A toy car runs straight or twirls, and this small piece decides which. When a pin is plugged into a socket it must rise 2.3 mm and push past the tyres to the floor, lifting one side of the car; otherwise it stays inside. Measured along that movement, with the car on its back, the socket's end wall lies from 34.2 to 35.2 mm and has a 1.5 mm hole, the pin's tip stops at 34.2 mm, the deck's outer face is at 60.5 mm and the tyres reach 62.0 mm. The opening in the deck is 11.4 mm to the side of the hole; it is 2.9 by 1.9 mm, and its sleeve reaches in to 50.9 mm. When the car is stowed, a pin comes in through the deck above the hole, as far as 49.2 mm. A flywheel of 18 mm radius turns up to 44.2 mm, on an axis 20 mm from the hole and 19.5 mm from the opening. A second pin with a 1.6 mm slit must pass without moving the piece. It may carry 8 N. Yearly need: 200,000.

It has to slide freely, so I choose acetal. The piece is a flat step 1.6 mm thick, moulded lying down.

The toe is 1.2 mm across, which leaves 0.15 mm all round in the hole and 0.2 mm each side in the slit. It hangs to 31.9 mm, so a solid pin tip that stops at 34.2 mm lifts it by 2.3 mm. A shoulder at 35.2 mm rests on the end wall. The foot ends at 60.4 mm, just inside the deck; lifted, it stands at 62.7 mm, 0.7 mm beyond the tyres. Left loose, it would slide out by 1.6 mm with the car on its wheels, until the foot lay on the floor, so a light return spring holds it in. Lifted, the bridge comes within 0.2 mm of the sleeve, so the spring stands beside the sleeve, between bridge and deck, 1 mm clear of the sleeve and of the stowed car's pin.

The spring is wound from 0.2 mm steel wire, 3 mm across outside and 12.4 mm long when free, with 10 active coils, which makes 0.07 N/mm. The deck's inner face is at 59.3 mm, so at rest the spring is 10.9 mm long and pushes with 0.1 N, against the piece's weight of 0.0025 N. Lifted, it pushes with 0.27 N, 3% of the 8 N, which the sums below leave out. Its end coil, 2.6 mm inside, is pressed over a tapered peg on the bridge that measures 2.7 mm across its corners at the root, so the spring stays on while the piece goes into the deck.

The bridge between toe and foot runs from 45.4 to 48.4 mm, 1.2 mm above the flywheel and 0.8 mm below the pin of the stowed car, and the stem below it passes the rim by 0.7 mm. Since 8 N enters 11.4 mm from where it leaves, there is a couple of 91 N·mm. The bridge is 3 mm deep for that, and hole and deck opening guide the two ends. They are 25.3 mm apart, so each takes a side force of 3.6 N. The weak spot is the toe: its root then lies 2.3 mm from the end wall, which makes 8.3 N·mm, or 49 MPa in a 1.2 mm round, and the thrust adds 7 MPa. Acetal yields at about 65 MPa, so it holds, with little to spare.

The lift sets the width of the stem. The play of 0.15 mm at either end lets the piece lean, which costs the foot 0.14 mm, and at 8 N it bends. With a 2 mm stem it would lose about 0.5 mm more that way, mostly in the stem, which leaves next to nothing of the 0.7 mm. So the stem is 3 mm wide, grown toward the foot: that halves the bend and leaves about 0.3 mm of lift at 8 N.

The part in FreeCAD (millimetres):

```python
"""Skid. x runs from its toe to its foot."""

import FreeCAD as App
import Part
from FreeCAD import Vector

SLIP = 0.1  # the foot ends this far inside the deck's outer face
LEAD = 0.3  # chamfer that leads one piece into another
PLUG_TOP = 34.2
SOCKET_ROOF = PLUG_TOP + 1
DECK_Z = 60.5
SKID_REACH = 11.4
SKID_T = 1.6
SKID_W = 2.6
SKID_TOE_D = 1.2
SKID_BRIDGE = (45.4, 48.4)
SKID_PUSH = 2.3
SKID_STEM = 2  # the stem reaches this far toward the foot, and 1 mm the other way
PEG_X, PEG_H, PEG_W = 6.2, 4, (2.2, 1.6)  # a peg that tapers from its root, where it grips the return spring's end coil

(low, high), half = SKID_BRIDGE, SKID_W / 2
peg_root, peg_tip = (width / 2 for width in PEG_W)
foot = DECK_Z - SLIP
toe = PLUG_TOP - SKID_PUSH

outline = [(-1, SOCKET_ROOF), (SKID_STEM, SOCKET_ROOF), (SKID_STEM, low), (SKID_REACH + half, low), (SKID_REACH + half, foot),
           (SKID_REACH - half, foot), (SKID_REACH - half, high), (PEG_X + peg_root, high), (PEG_X + peg_tip, high + PEG_H),
           (PEG_X - peg_tip, high + PEG_H), (PEG_X - peg_root, high), (-1, high)]
points = [Vector(x, -SKID_T / 2, z) for x, z in outline]
skid = Part.Face(Part.makePolygon(points + points[:1])).extrude(Vector(0, SKID_T, 0))

# the foot's two corners, across the skid's thickness
corners = [e for e in skid.Edges if abs(e.CenterOfMass.z - foot) < 1e-3 and abs(e.CenterOfMass.y) < 1e-3]
skid = skid.makeFillet(1.2, corners)

skid = skid.fuse(Part.makeCylinder(SKID_TOE_D / 2, SOCKET_ROOF - toe, Vector(0, 0, toe))).removeSplitter()
skid = skid.makeChamfer(LEAD, [e for e in skid.Edges if abs(e.CenterOfMass.z - toe) < 1e-3])

result = skid
Part.show(result)
```
